This piece forms a crawler robot's trunk corner and carries one wheel drive. Datum: the axle on the trunk's side face; x toward the trunk's end (x = 18.75), z outward. Flat plates with 3 mm corner radii lie above and below, 33.5 mm apart.

- Gear motor, 28 across: face at z = -5, spigot 16 x 2, four M3 threads on a 22 circle at 45 degrees.
- Spindle foot, 30 x 2.8, flush at z = 0; its screws reach those threads.
- Index sensor, 4 x 12, along z at x = -18, tip at z = -0.8.
- Side wall: begins at x = -45.35; groove 3.4 wide at z = -5, 1.85 deep.
- End wall: begins at z = -32.35; groove 2.15 wide at x = 16.1, 1.85 deep.
- Foam, 1.35 thick, seals before each wall.

A landing puts 770 N upward at z = 8.5; drive torque peaks at 2.5 N m. Splashes. Left and right corners: 80 a year.

Drive, plates and two walls meet here, so I make one solid piece, milled from 6061 bar and anodised. It is symmetrical about the axle's height, so one pattern serves left and right.

The side arm is 10 mm thick and the end leg 9. A 28.5 mm pocket lets the gearbox in and cuts into the leg, which cradles it. Between gearbox and spindle foot stays a 2.2 mm web, which the motor screws clamp. The seats, 16.03 and 30.02, are bored in line from outside, so shaft and spindle share an axis.

The sensor's hole stops 0.8 mm under the outer face, which keeps water out. Tongues 3 mm long reach across the foam into the wall grooves with 0.2 mm to spare.

Each plate takes three M3 screws, tapped 6 mm deep. One is in the leg, so the corner is held along both sides.

CAD program (build123d, mm):

```python
"""Corner mount. Motor plate, plate spacer and corner of the trunk in one. x points to the trunk's end; it fits all four corners."""

from build123d import *

LENGTH = 277.5
THICKNESS = 39.5
CORNER_R = 3
PLATE_T = 3
ROOM_H = THICKNESS - 2 * PLATE_T
HIP_PITCH = 120
OVERHANG = LENGTH / 2 - HIP_PITCH
SCREW_EDGE = 5  # plate screws from the plate's edge
M3 = 3
M3_CORE = 2.5
M3_CLEAR = 3.4
TAP_DEPTH, TAP_RUNOUT = 6, 1.5
LEAD_IN = 0.3
FACE_PCD = 22
FACE_Z = -5
FACE_HOLES = PolarLocations(FACE_PCD / 2, 4, 45, rotate=False).locations
MOUNT_T = 10
CORNER_BACK, CORNER_LEG = 44, 34  # along the side from the axle; across the end
LEG_T = 9  # the leg cradles the gearbox and takes a screw from each plate
TONGUE_L, TONGUE_T, END_TONGUE_T = 3, 3, 1.75
END_TONGUE_DEPTH = 1.5 * END_TONGUE_T  # its middle, below the end face
POCKET_D, POCKET_BACK = 28.5, 31
SPIGOT_SEAT_D, WEB_T = 16.03, 2.2  # the motor screws clamp the web between gearbox and spindle
FOOT_SEAT_D, FOOT_T = 30.02, -FACE_Z - WEB_T  # recess for the spindle's foot, bored in line with the spigot's seat
LIP_T = 0.8
SENSOR_X = -18
SENSOR_HOLE = 4.1
CORNER_SCREWS = [(OVERHANG - SCREW_EDGE, -SCREW_EDGE), (-37, -SCREW_EDGE), (OVERHANG - SCREW_EDGE, -26)]
DOWN = (Align.CENTER, Align.CENTER, Align.MAX)


def underside(z):
    """A plane at height z that faces down."""
    return Plane((0, 0, z), x_dir=(1, 0, 0), z_dir=(0, 0, -1))


def bore(d, depth, lead_in=0.0):
    """A round hole, down from each current location."""
    Cylinder(d / 2, depth, align=DOWN, mode=Mode.SUBTRACT)
    if lead_in:
        Cone(d / 2, d / 2 + lead_in, lead_in, align=DOWN, mode=Mode.SUBTRACT)


def tapped_m3(depth=TAP_DEPTH):
    bore(M3, depth)
    bore(M3_CORE, depth + TAP_RUNOUT)


def drive_seat(screws):
    """What every mount has: seats for the gearbox's spigot, the spindle's foot and the index sensor, and its screw holes."""
    with Locations(underside(FACE_Z)):
        bore(SPIGOT_SEAT_D, WEB_T, LEAD_IN)
    bore(FOOT_SEAT_D, FOOT_T, LEAD_IN)
    with Locations((SENSOR_X, 0, -LIP_T)):
        bore(SENSOR_HOLE, MOUNT_T)
    with Locations(*FACE_HOLES):
        bore(M3_CLEAR, -FACE_Z)
    with Locations(*[Plane((x, way * ROOM_H / 2, z), z_dir=(0, way, 0)) for x, z in screws for way in (1, -1)]):
        tapped_m3()


with BuildPart() as mount:
    with BuildSketch(Plane.XZ) as plan:
        Polygon((OVERHANG, 0), (-CORNER_BACK, 0), (-CORNER_BACK, -MOUNT_T), (OVERHANG - LEG_T, -MOUNT_T),
                (OVERHANG - LEG_T, TONGUE_L - CORNER_LEG), (OVERHANG, TONGUE_L - CORNER_LEG), align=None)
        fillet(plan.vertices().group_by(Axis.X)[-1].sort_by(Axis.Y)[-1], CORNER_R)
        with Locations((-CORNER_BACK - TONGUE_L / 2, -MOUNT_T / 2)):
            Rectangle(TONGUE_L, TONGUE_T)  # tongue for the side wall
        with Locations((OVERHANG - END_TONGUE_DEPTH, TONGUE_L / 2 - CORNER_LEG)):
            Rectangle(END_TONGUE_T, TONGUE_L)  # tongue for the end wall
    extrude(amount=ROOM_H / 2, both=True)
    with BuildSketch(Plane.XY.offset(FACE_Z)):
        with Locations(((POCKET_D / 2 - POCKET_BACK) / 2, 0)):
            SlotOverall(POCKET_D / 2 + POCKET_BACK, POCKET_D)
    extrude(amount=-CORNER_LEG - FACE_Z, mode=Mode.SUBTRACT)
    drive_seat(CORNER_SCREWS)

result = mount.part
```
